This middle section of a micro servo's case carries the motor, position sensor and gear axles. Heights are from the servo's base, x and y from its middle. It joins a top case at 17.6 mm and a cover at 7.4 mm, within a 23.4 x 12.5 mm panel cut-out. An 8 x 10 x 12 mm motor at x = 5.9 (10 mm round with flats facing ±x, 3 mm boss) and a 9 mm square potentiometer at x = -5.45 (2 mm chamfers on its two -x corners, 3 mm collar 0.5 mm high, 1.8 mm shaft) hang with their faces at 15.1. A 1.4 mm pin at x = 0.65 starts at 14.7; a 1 mm pin stands at (5.44, 2.81). Gears rest at 18.25 on the shaft, 17.2 and 16.25 on the pins; the 17.2 one is 9.36 across and 0.7 thick. Four 1.2 mm screws pass at (±10.1, ±4.65). Three 1.2 mm lead cores on a floor at 1.22, at the -x end, need gripping. The shaft pushes sideways with up to 55 N. Yearly need: 100,000.

Gear centres matter most here, so one side of the mould forms all four bores of the deck. PA6-GF30, injection moulded, gives stiff 1 mm walls and a 1 mm deck from 15.1 to 16.1 mm.

A 4 mm boss lifts the shaft's bore to 18.25, so the shaft is guided over 2.65 mm including the lead-in. The boss is cut back round the 9.36 mm wheel, which leaves only 0.35 mm of wall on that side. The bore is 1.84 mm, so the shaft turns freely. The pins press into 1.39 and 0.99 mm holes, but moulding scatter of ±0.035 mm can open these to 1.425 and 1.025 mm: a pin is then 0.025 mm loose, and only the top case keeps it in.

Crush ribs grip the motor and potentiometer by 0.09 mm, so moulding scatter doesn't leave them loose. The screw holes are drafted from both ends. A 0.6 mm lip locates the top case, and a rebate takes the cover's lip.

A dovetailed tongue reaches down to 2.18 mm. It leaves 0.96 mm for the 1.2 mm cores and pinches them.

The part in CadQuery (millimetres):

```python
"""Middle case."""

import cadquery as cq
from math import acos, cos, radians, sin, sqrt, tan

LENGTH = 23
WIDTH = 12.1
WALL, CORNER_R, DRAFT = 1.0, 1.2, 0.5
LOWER_SEAM = 7.4
UPPER_SEAM = 17.6
SEAM_CHAMFER = 0.1
INSIDE_R = 0.3
NICK_Y, NICK_W = 2.4, 0.5
SCREW_X = 10.1
SCREW_Y = 4.65
SCREW_CLEAR_D = 1.3
SCREW_BOSS_R = 1.4
DECK_Z = 16.1
DECK_T = 1
LIP_H, LAP_T, LAP_L, LAP_END_L, LAP_DRAFT, FIT = 0.6, 0.5, 16, 6, 10, 0.05  # the seams' half-laps and their play
RIB_T = 0.9
POCKET_DEPTH = 3
MOTOR_RIB_Y = 1.5
POT_RIB_PITCH = 4.4
POT_RAMP_L = 3
WHEEL_GAP = 0.15
LEAD_IN, SMALL_LEAD_IN = 0.3, 0.2
CRUSH = 0.09
CRUSH_RIB_W = 0.4
FIRST_WHEEL_WIDTH = 0.6
BOTTOM_WHEEL_TIP_D, BOTTOM_WHEEL_WIDTH = 9.36, 0.7
MOTOR_SPAN, FIRST_SPAN, MAIN_SPAN = 2.85, 5.55, 6.1  # centre distances: motor to first pin, to gear pin, to output
FIRST_Z = 16.25
WHEEL_SPACING = 0.35
DECK_PLAY = 0.04
SEAT_PLAY = 0.02
GRIP = 0.01  # interference of the pins in the deck
GEAR_PIN_D = 1.4
GEAR_PIN_Z = 14.7
FIRST_PIN_D = 1
SHAFT_BOSS_D = 4
PIN_BOSS_D = 3.2
THRUST_PAD_D = 2.2
MOTOR_X = 5.9
MOTOR_D = 10
MOTOR_FLATS = 8
MOTOR_L = 12
MOTOR_BOSS_D = 3
POT_W = 9
POT_H = 3.2
POT_COLLAR_D = 3
POT_COLLAR_H = 0.5
SHAFT_D = 1.8
BOARD_T = 0.8
WIRE_D, LEAD_SLOT_W, LEAD_PINCH, DOVETAIL = 1.2, 3.8, 0.12, 0.5  # the case pinches the lead from both sides
SLOPE = tan(radians(DRAFT))
OUTPUT_X = -(LENGTH - WIDTH) / 2
DECK_UNDER = DECK_Z - DECK_T
WAIST_Z = (LOWER_SEAM + UPPER_SEAM) / 2
BOARD_Z = DECK_UNDER - MOTOR_L - BOARD_T
LEAD_Z = BOARD_Z - WIRE_D / 2
POT_UNDER = DECK_UNDER - POT_H
BOTTOM_Z = FIRST_Z + FIRST_WHEEL_WIDTH + WHEEL_SPACING
CENTRE_Z = BOTTOM_Z + BOTTOM_WHEEL_WIDTH + WHEEL_SPACING
PIN_X = OUTPUT_X + MAIN_SPAN
FIRST_ANGLE = acos((FIRST_SPAN ** 2 + (MOTOR_X - PIN_X) ** 2 - MOTOR_SPAN ** 2) / (2 * FIRST_SPAN * (MOTOR_X - PIN_X)))
OUTPUT_AT, PIN_AT, MOTOR_AT = (OUTPUT_X, 0), (PIN_X, 0), (MOTOR_X, 0)
FIRST_AT = (PIN_X + FIRST_SPAN * cos(FIRST_ANGLE), FIRST_SPAN * sin(FIRST_ANGLE))
SCREWS_AT = [(i * SCREW_X, j * SCREW_Y) for i in (-1, 1) for j in (-1, 1)]


def level(z, at=(0, 0)):
    return cq.Workplane("XY", origin=(at[0], at[1], z))


def room_outline(lean):
    """The inside of the case, less the four screw bosses; the walls have leaned in by lean."""
    x, y = LENGTH / 2 - WALL - lean, WIDTH / 2 - WALL - lean
    boss_r = SCREW_BOSS_R + lean
    boss_x = SCREW_X - sqrt(boss_r ** 2 - (y - SCREW_Y) ** 2)  # where the bosses meet the walls
    boss_y = SCREW_Y - sqrt(boss_r ** 2 - (x - SCREW_X) ** 2)
    mid_x, mid_y = SCREW_X - boss_r * sqrt(0.5), SCREW_Y - boss_r * sqrt(0.5)
    return (
        cq.Sketch()
        .segment((x, -boss_y), (x, boss_y))
        .arc((x, boss_y), (mid_x, mid_y), (boss_x, y))
        .segment((boss_x, y), (-boss_x, y))
        .arc((-boss_x, y), (-mid_x, mid_y), (-x, boss_y))
        .segment((-x, boss_y), (-x, -boss_y))
        .arc((-x, -boss_y), (-mid_x, -mid_y), (-boss_x, -y))
        .segment((-boss_x, -y), (boss_x, -y))
        .arc((boss_x, -y), (mid_x, -mid_y), (x, -boss_y))
        .assemble()
        .reset()
        .vertices()
        .fillet(INSIDE_R - lean)
    )


def pocket(z, depth):
    """A drafted hollow whose floor has rounded corners."""
    mouth = room_outline(0).moved(cq.Location(cq.Vector(0, 0, z)))
    floor = room_outline(abs(depth) * SLOPE).moved(cq.Location(cq.Vector(0, 0, z + depth)))
    return (
        cq.Workplane("XY")
        .placeSketch(mouth, floor)
        .loft(ruled=True)
        .faces(">Z" if depth > 0 else "<Z")
        .edges()
        .fillet(INSIDE_R - FIT)
    )


def motor_shape(z, height, play=0.0, angle=0):
    """A round body with two flats."""
    body = level(z, MOTOR_AT).circle(MOTOR_D / 2 + play).extrude(height, taper=angle)
    flats = level(z, MOTOR_AT).rect(MOTOR_FLATS + 2 * play, 2 * MOTOR_D).extrude(height, taper=angle)
    return body.intersect(flats)


def socket(at, z, d, depth, lead_in=LEAD_IN):
    """A round seat with a lead-in at z; it goes up if depth is positive."""
    lead = lead_in if depth > 0 else -lead_in
    return (
        cq.Workplane("XZ")
        .polyline([(0, z), (d / 2 + lead_in, z), (d / 2, z + lead), (d / 2, z + depth), (0, z + depth)])
        .close()
        .revolve(360, (0, 0), (0, 1))
        .translate((at[0], at[1], 0))
    )


def laps(z, height, play, angle=0, lead_end=True):
    """A seam's half-lap, along both sides and ends."""
    end = LENGTH / 2 - (WALL - LAP_T - play)
    sides = level(z).rect(LAP_L + 2 * play, WIDTH - 2 * (WALL - LAP_T - play)).extrude(height, taper=angle)
    ends = (
        level(z, (0 if lead_end else end / 2, 0))
        .rect(2 * end if lead_end else end, LAP_END_L + 2 * play)
        .extrude(height, taper=angle)
    )
    return sides.union(ends)


def tongue():
    """Dovetailed, so that a pull on the lead goes into the cover's wall."""
    outer, inner = LEAD_SLOT_W / 2, LEAD_SLOT_W / 2 + DOVETAIL
    return (
        level(LOWER_SEAM, (-(LENGTH - WALL) / 2, 0))
        .polyline([(-WALL / 2, -outer), (WALL / 2, -inner), (WALL / 2, inner), (-WALL / 2, outer)])
        .close()
        .extrude(LEAD_Z + WIRE_D / 2 - LEAD_PINCH - LOWER_SEAM, taper=DRAFT)
    )


def pot_ribs():
    """Four crush ribs, with ramps, that grip the potentiometer and keep it from turning"""
    face, back = (POT_W - CRUSH) / 2, (WIDTH - WALL) / 2
    pair = (
        cq.Workplane("YZ")
        .polyline([(face, DECK_UNDER), (face, POT_UNDER), (back, POT_UNDER - POT_RAMP_L), (back, DECK_UNDER)])
        .close()
        .extrude(CRUSH_RIB_W / 2, both=True)
    )
    pair = pair.union(pair.mirror("XZ"))
    return pair.translate((OUTPUT_X - POT_RIB_PITCH / 2, 0, 0)).union(
        pair.translate((OUTPUT_X + POT_RIB_PITCH / 2, 0, 0))
    )


def deck_boss(at, d, top):
    """A gear stands on it"""
    return level(DECK_Z, at).circle(d / 2).extrude(top - DECK_Z, taper=2)


def deck_bosses():
    return (
        deck_boss(OUTPUT_AT, SHAFT_BOSS_D, CENTRE_Z)
        .cut(  # cut back round the bottom wheel
            level(BOTTOM_Z - WHEEL_SPACING, PIN_AT)
            .circle(BOTTOM_WHEEL_TIP_D / 2 + WHEEL_GAP)
            .extrude(CENTRE_Z - DECK_Z)
        )
        .union(deck_boss(PIN_AT, PIN_BOSS_D, BOTTOM_Z))
        .union(deck_boss(FIRST_AT, THRUST_PAD_D, FIRST_Z))
    )


case_outline = cq.Sketch().rect(LENGTH, WIDTH).vertices().fillet(CORNER_R)
part = (
    level(LOWER_SEAM)
    .placeSketch(case_outline)
    .extrude(UPPER_SEAM - LOWER_SEAM, taper=DRAFT)
    .faces("<Z or >Z")
    .edges()
    .chamfer(SEAM_CHAMFER)
)
part = part.union(laps(UPPER_SEAM, LIP_H, 0, LAP_DRAFT))  # half-lap that locates the top case
part = part.cut(pocket(UPPER_SEAM + LIP_H, DECK_Z - UPPER_SEAM - LIP_H))  # gear deck
part = part.cut(pocket(LOWER_SEAM, DECK_UNDER - LOWER_SEAM))  # room for motor and potentiometer

# ribs of the motor's pocket
part = part.union(
    level(DECK_UNDER, (MOTOR_X - (MOTOR_FLATS + RIB_T) / 2, 0))
    .rect(RIB_T, WIDTH - WALL)
    .extrude(-POCKET_DEPTH, taper=DRAFT)
)
for y in (-MOTOR_RIB_Y, MOTOR_RIB_Y):
    part = part.union(
        level(DECK_UNDER, (MOTOR_X + (MOTOR_FLATS + WALL) / 2, y))
        .rect(WALL, RIB_T)
        .extrude(-POCKET_DEPTH, taper=DRAFT)
    )

# foot of the gear pin's seat
part = part.union(
    level(DECK_UNDER, PIN_AT)
    .circle((GEAR_PIN_D + WALL) / 2)
    .extrude(GEAR_PIN_Z - RIB_T - DECK_UNDER, taper=DRAFT)
)
part = part.union(pot_ribs())
motor_h = DECK_UNDER - LOWER_SEAM
part = part.cut(motor_shape(LOWER_SEAM, motor_h, FIT + motor_h * SLOPE, DRAFT))

# ribs that grip the motor on all four sides
grips = (
    level(DECK_UNDER, MOTOR_AT)
    .rect(CRUSH_RIB_W, MOTOR_D + WALL)
    .extrude(-POCKET_DEPTH)
    .union(
        level(DECK_UNDER, MOTOR_AT)
        .rarray(1, 2 * MOTOR_RIB_Y, 1, 2)
        .rect(MOTOR_FLATS + RIB_T, CRUSH_RIB_W)
        .extrude(-POCKET_DEPTH)
    )
    .cut(motor_shape(DECK_UNDER, -POCKET_DEPTH, -CRUSH / 2))
)
part = part.union(grips)

part = part.cut(laps(LOWER_SEAM, LIP_H + 2 * FIT, FIT, lead_end=False))  # rebate for the cover's lap
part = part.cut(
    level(LOWER_SEAM)
    .pushPoints([(LENGTH / 2, y) for y in (-NICK_Y, NICK_Y)])
    .box(2 * WALL, NICK_W, 2 * NICK_W)
)
part = part.union(tongue())  # tongue that closes the lead's slot and grips the lead
part = part.union(deck_bosses())
part = part.cut(socket(OUTPUT_AT, DECK_UNDER, POT_COLLAR_D + 2 * FIT, POT_COLLAR_H))
part = part.cut(socket(OUTPUT_AT, DECK_UNDER + POT_COLLAR_H, SHAFT_D + DECK_PLAY, CENTRE_Z - DECK_UNDER))  # the output's lower bearing
part = part.cut(socket(PIN_AT, BOTTOM_Z, GEAR_PIN_D - GRIP, GEAR_PIN_Z - BOTTOM_Z))
part = part.cut(socket(FIRST_AT, FIRST_Z, FIRST_PIN_D - GRIP, DECK_UNDER - FIRST_Z, lead_in=SMALL_LEAD_IN))  # this pin stands on the motor
part = part.cut(socket(MOTOR_AT, DECK_UNDER, MOTOR_BOSS_D + SEAT_PLAY, DECK_T))

# screw holes, drafted from both ends
mouth_r, reach = SCREW_CLEAR_D / 2 + SLOPE * (UPPER_SEAM - WAIST_Z), UPPER_SEAM - WAIST_Z
part = part.cut(level(UPPER_SEAM).pushPoints(SCREWS_AT).circle(mouth_r).extrude(-reach, taper=DRAFT))
part = part.cut(level(LOWER_SEAM).pushPoints(SCREWS_AT).circle(mouth_r).extrude(reach, taper=DRAFT))

result = part
```
